A robot arm of about 50 kg, carrying up to 4.5 kg, stands between two steel beams. We need the piece that hangs under the beams and holds it. Twelve a year.

The datum is the arm's vertical axis and the beams' undersides. The beams run along x, their centres at y = ±190, and leave 280 mm free between them. Each has four M8 threads in its underside, at x = ±140 and 25 mm either side of its centre line.

The arm's foot is a flat ring, 236 mm across, and stands 5 mm above the beams' undersides. It takes four M12 screws from below, on a 200 mm circle at 45°, and two 8 mm dowels at x = ±104, y = 0. A cable sleeve of 170 mm hangs down through the middle.

The arm's drives can put 216 N m on the foot. Its tool reaches 670 mm, so tilt matters more than strength.

Tilt decides the thickness. I use 6061-T6, 340 × 480 × 25 mm. At 15 mm the plate would be (25/15)³ = 4.6 times softer.

The foot needs a true face at the right height, so a pad 240 mm across rises 5 mm above the rest. The piece is milled from thicker plate, which cuts the pad and the holes from one datum.

The middle opening is 174 mm, 2 mm clear of the sleeve all round. The dowel holes are 8 mm fits, while the M12 and M8 holes are plain clearance: dowels place the arm and screws only clamp it.

The weakest section runs through the dowel holes, about 150 mm of width. Half the 216 N m plus the weight of arm and load gives about 159 N m there, and 159,000 / (150 × 25² / 6) = 10 MPa. Strength is no concern.

CAD program (OpenSCAD, mm):

```openscad
// Arm plate.

$fn = 240;

BEAM_APART = 380;
BEAM_SCREW = 140;
ARM_PLATE = [340, 480, 25];
ARM_PAD = 5;
BASE_R = 118;
FOOT_PCD = 200;
LID_D = 170;
FOOT_PIN = 104;
CLEAR_8 = 9;
CLEAR_12 = 13.5;
LEAD_IN = 0.5;
eps = 0.1;

module plate(wide, long, z0, z1, r) {
    translate([0, 0, z0])
        linear_extrude(z1 - z0)
            offset(r) square([wide - 2 * r, long - 2 * r], center = true);
}

module rod(d, z0, z1) {
    translate([0, 0, z0]) cylinder(d = d, h = z1 - z0);
}

module bore(d, z0, z1) {
    rod(d, z0 - eps, z1 + eps);
}

// A fitting bore, down from top and out below, with its lead-in.
module seat(d, top, deep) {
    rotate_extrude()
        polygon([
            [0, top + eps],
            [d / 2 + LEAD_IN + eps, top + eps],
            [d / 2, top - LEAD_IN],
            [d / 2, top - deep - eps],
            [0, top - deep - eps]
        ]);
}

difference() {
    union() {
        plate(ARM_PLATE[0], ARM_PLATE[1], -ARM_PLATE[2], 0, 10);
        rod(2 * BASE_R + 4, -eps, ARM_PAD);
    }

    bore(LID_D + 4, -ARM_PLATE[2], ARM_PAD);  // the harness sleeve hangs through it

    // foot bolts
    for (a = [45 : 90 : 315])
        rotate([0, 0, a]) translate([FOOT_PCD / 2, 0, 0])
            bore(CLEAR_12, -ARM_PLATE[2], ARM_PAD);

    // foot pins
    for (x = [-FOOT_PIN, FOOT_PIN])
        translate([x, 0, 0])
            seat(8, ARM_PAD, ARM_PAD + ARM_PLATE[2]);

    // arm plate screws
    for (side = [1, -1], x = [-BEAM_SCREW, BEAM_SCREW], y = [-25, 25])
        translate([x, side * BEAM_APART / 2 + y, 0])
            bore(CLEAR_8, -ARM_PLATE[2], 0);
}
```
